Fresh air enters a laser cutter's chamber by a slot in a 2 mm steel partition. On the far side lies a bay with gas fittings, where no direct laser light or spark may arrive. A cover over the slot, on the bay's side, has to see to that.

- The slot is level, 120 mm wide and 6 mm high.
- Light may come through it from any point of the chamber, at any angle.
- A purifier draws up to 70 m³/h from the chamber, part of it by this slot; the cover must add little resistance.
- Free room in the bay: 27 mm above the slot, 165 mm below it, and 140 mm out from the partition.
- The partition is bare when the cover is fitted, and is painted afterwards.
- 300 pieces a year.

Air can turn a corner and light can't, so the hood is closed in front, above and at both sides, and open only below.

Its length follows from the slot. The steepest ray that gets through falls 6 mm while it crosses the 2 mm sheet, so it drops 3 mm for each millimetre outward. The hood's front stands 28.5 mm off inside, and the ray meets it 85.5 mm below the slot (3 x 28.5). I carry the hood down to 89 mm. Whatever leaves below has struck steel at least once.

Inside, the way down measures 28.5 x 129 mm, five times the slot's 720 mm², so the slot still governs the flow.

It is one piece of 1.5 mm DC01, laser-cut and folded into a pan 132 mm wide, 101 mm high and 30 mm deep. Top and sides stand 6 mm beyond the slot, and their edges meet the partition, where they are welded.

Folding alone doesn't make the two upper corners tight: along each it leaves a seam about 0.3 mm wide, which ends at the front in a 3 mm hole where the bends meet, and light from the slot gets straight out through such a hole. So each corner is welded shut from the partition's side to the front, hole included, with a bead 2 mm square and 29 mm long. The bead lies inside the hood, so that is done before the hood goes onto the partition, which then shuts the way in. The top edge is welded to the partition from outside, with a slim TIG torch, as only 21 mm stays free above it (27 - 6).

The model, in FreeCAD:

```python
"""Air hood. In the gas bay, over the chamber's only air inlet: open below, it stops light and sparks.

Drawn where it stands in the machine: x runs to the right from the machine's middle, y rearward from its front, z up from the floor.
The partition's face on the bay's side lies at x = 324, and the slot's middle at y = 360, z = 742.
"""

import math

import FreeCAD as App
import Part
from FreeCAD import Vector

RIGHT, LEFT, BACK, FRONT, UP, DOWN = (Vector(*v) for v in ((1, 0, 0), (-1, 0, 0), (0, 1, 0), (0, -1, 0), (0, 0, 1), (0, 0, -1)))


def both(half, mid=0):
    return (mid - half, mid + half)


SKIN = 1.5
WALL = 2
CORNER_GAP = 0.2
BEAD = 2  # width and height of the weld in an upper corner: more than the sheet's inside radius, and below the bends' outside
MID_X = 52  # middle of chamber, table and source
CHAMBER = both(270, MID_X)
AIR_INLET, AIR_HOOD_DEEP, AIR_HOOD_LAP = ((300, 420), (739, 745)), 30, (6, 89)  # in the right partition: narrow, so that the draught holds while the cutting gas flows
BAY_X = (CHAMBER[0] - WALL, CHAMBER[1] + WALL)  # the partitions' outer faces


def bent(deep, start, wide, t, span):
    """Sheet t thick, up from start at x = deep and back along y = wide, over span in z; its inside radius is t."""
    z = span[0]
    x, y = deep - 2 * t, wide - 2 * t  # middle of the bend
    k = math.sqrt(0.5)
    outside = Part.Arc(Vector(deep, y, z), Vector(x + 2 * t * k, y + 2 * t * k, z), Vector(x, wide, z))
    inside = Part.Arc(Vector(x, wide - t, z), Vector(x + t * k, y + t * k, z), Vector(deep - t, y, z))
    edges = [
        Part.makeLine(Vector(deep, start, z), Vector(deep, y, z)),
        outside.toShape(),
        Part.makeLine(Vector(x, wide, z), Vector(-deep, wide, z)),
        Part.makeLine(Vector(-deep, wide, z), Vector(-deep, wide - t, z)),
        Part.makeLine(Vector(-deep, wide - t, z), Vector(x, wide - t, z)),
        inside.toShape(),
        Part.makeLine(Vector(deep - t, y, z), Vector(deep - t, start, z)),
        Part.makeLine(Vector(deep - t, start, z), Vector(deep, start, z)),
    ]
    return Part.Face(Part.Wire(edges)).extrude(Vector(0, 0, span[1] - span[0]))


def pan(xs, ys, zs, face, t, without=()):
    """A folded pan that fills the box: its face looks that way, and it has a rim on each side but those left out."""
    low, high = Vector(xs[0], ys[0], zs[0]), Vector(xs[1], ys[1], zs[1])
    rims = [w for w in (RIGHT, LEFT, BACK, FRONT, UP, DOWN) if not w.dot(face) and w not in without]
    sheets = []
    for rim in rims:
        along = face.cross(rim)
        place = App.Placement((low + high) * 0.5, App.Rotation(face, rim, along, "XYZ")).toMatrix()
        deep, wide, long = (abs((high - low).dot(w)) / 2 for w in (face, rim, along))
        first, last = -along in rims, along in rims
        fold = bent(deep, 2 * t * (-rim in rims) - wide, wide, t, (2 * t * first - long, long - 2 * t * last))
        start, end = (t + CORNER_GAP) * first - long, long - (t + CORNER_GAP) * last
        strip = Part.makeBox(2 * deep - 2 * t, t, end - start, Vector(-deep, wide - t, start))
        sheets += [fold.transformed(place), strip.transformed(place)]
    return sheets[0].multiFuse(sheets[1:]).removeSplitter()


(front, back), (low, high) = AIR_INLET
lap, skirt = AIR_HOOD_LAP
hood = pan((BAY_X[1], BAY_X[1] + AIR_HOOD_DEEP), (front - lap, back + lap), (low - skirt, high + lap), RIGHT, SKIN, without=[DOWN])

# Both upper corners are welded shut, with the holes where the bends meet: no light gets out there.
bend = 2 * SKIN  # the bends end this far inside the pan's outer faces
long = AIR_HOOD_DEEP - bend + BEAD
welds = [Part.makeBox(long, BEAD, BEAD, Vector(BAY_X[1], y, high + lap - bend)) for y in (front - lap + bend - BEAD, back + lap - bend)]
hood = hood.multiFuse(welds).removeSplitter()

result = hood
Part.show(result)
```
